The laminated core of a servo motor's stator, 155 long, delivered as one stack. 3,000 stacks a year.
- Housing: aluminium, bore 136, up to 110 °C in steady duty. The core must stay tight in it and pass 120 Nm; a retaining compound helps in overloads.
- Rotor: ten poles, 90 across, 4,500 rpm. The running gap should be close to 1.
- Winding: fifteen coils, each round one tooth, of 61 turns of 0.9 wire. A needle lays them from the bore and needs a lane of 3. Slot liners are 0.5 thick.
- Insulators at both ends locate with two pegs of 2.2, at radius 62.6, 120° and 240° from the first tooth.
- Two brake leads in a sleeve 4.4 wide run the core's length, outside the winding, behind the first tooth.
- No forced cooling, so iron loss must be low.

Five pole pairs at 75 turns a second make 375 Hz. Eddy loss rises with the square of thickness, so the sheet is 0.35 thick and of a low-loss grade. The sheets are stamped and bonded in the die, which avoids welds that would short them.

The outside is 136.15. From 20 to 110 °C the housing outgrows the core by 136 x 11.5e-6 x 90 = 0.14, so the 0.15 of shrink just holds at nominal size. The 0.01 left is less than the bore's tolerance: at H7 the bore may be 0.04 wide, and the shrink is then gone at 90 °C. A core in such a bore misses the need to stay tight in steady duty: only the compound, meant as a help in overloads, still holds it. At 120 Nm it carries 1,760 N on about 66,000 mm², under 0.03 N/mm². To keep the fit itself tight, the housing's bore must be turned to between 135.97 and 136.00, and no core may be under 136.15. The shrink is then never less than 0.15, against the 0.14 that is lost at 110 °C. The bore of 92 leaves 1.0 of air.

Teeth are 8.6 wide. Slots reach to 61.4 and hold about 208 mm², for two coil sides with 78 mm² of copper, the liner and the needle's lane. Their mouths are 3.5, which lets the needle through.

The leads' channel, 4.5 wide, lies behind a tooth, where the yoke is 6.7 deep; at the slots it has only 5.3. Holes of 2.5 take the pegs.

The model, in CadQuery:

```python
"""Stator sheet."""

from math import cos, radians, sin
import cadquery as cq

STACK_L = 155
CORE_D, CORE_SHRINK, BORE_D = 136, 0.15, 92
TEETH, TOOTH_W, TOOTH_FROM, TOOTH_TO, SLOT_MOUTH, TIP_R, SLOT_R = 15, 8.6, 48, 61.4, 3.5, 47.2, 0.5
CHANNEL_W = 4.5
CHANNEL_R = 64.7
PIN_HOLE_D = 2.5
PIN_HOLE_R = 62.6


def turned_by(point, angle):
    a = radians(angle)
    return point[0] * cos(a) - point[1] * sin(a), point[0] * sin(a) + point[1] * cos(a)


PITCH = 360 / TEETH
TOOTH_ANGLES = [k * PITCH for k in range(TEETH)]
KEY_ANGLES = TOOTH_ANGLES[::5]  # every fifth tooth; the last two have the pegs' holes behind them
PIN_HOLES = [turned_by((0, PIN_HOLE_R), a) for a in KEY_ANGLES[1:]]


def slot_outline():
    """A slot about +y, from one tooth tip round the yoke to the next tip."""
    left = [(-SLOT_MOUTH / 2, TIP_R), *[turned_by((TOOTH_W / 2, r), PITCH / 2) for r in (TOOTH_FROM, TOOTH_TO)]]
    return [*left, (0, TOOTH_TO / cos(radians(PITCH / 2))), *[(-x, y) for x, y in left[::-1]]]


def make_stator_sheet():
    """Closed rings, bonded in the die and drawn as one stack. The channel of the brake leads, behind the first tooth, also clocks the core on the shrinking fixture."""
    slot = (
        cq.Workplane("XY")
        .polyline([(SLOT_MOUTH / 2, BORE_D / 2 - 2), *slot_outline()[::-1], (-SLOT_MOUTH / 2, BORE_D / 2 - 2)])
        .close()
        .extrude(STACK_L)
        .edges("|Z and (not <Y)")
        .fillet(SLOT_R)
    )
    channel = (
        cq.Workplane("XY")
        .center(0, CHANNEL_R + 3)
        .rect(CHANNEL_W, 6)
        .extrude(STACK_L)
        .edges("|Z")
        .fillet(SLOT_R)
    )
    p = (
        cq.Workplane("XY")
        .circle((CORE_D + CORE_SHRINK) / 2)
        .circle(BORE_D / 2)
        .pushPoints(PIN_HOLES)
        .circle(PIN_HOLE_D / 2)
        .extrude(STACK_L)
        .cut(channel)
    )
    for angle in TOOTH_ANGLES:
        p = p.cut(slot.rotate((0, 0, 0), (0, 0, 1), angle + PITCH / 2))
    return p


result = make_stator_sheet()
```
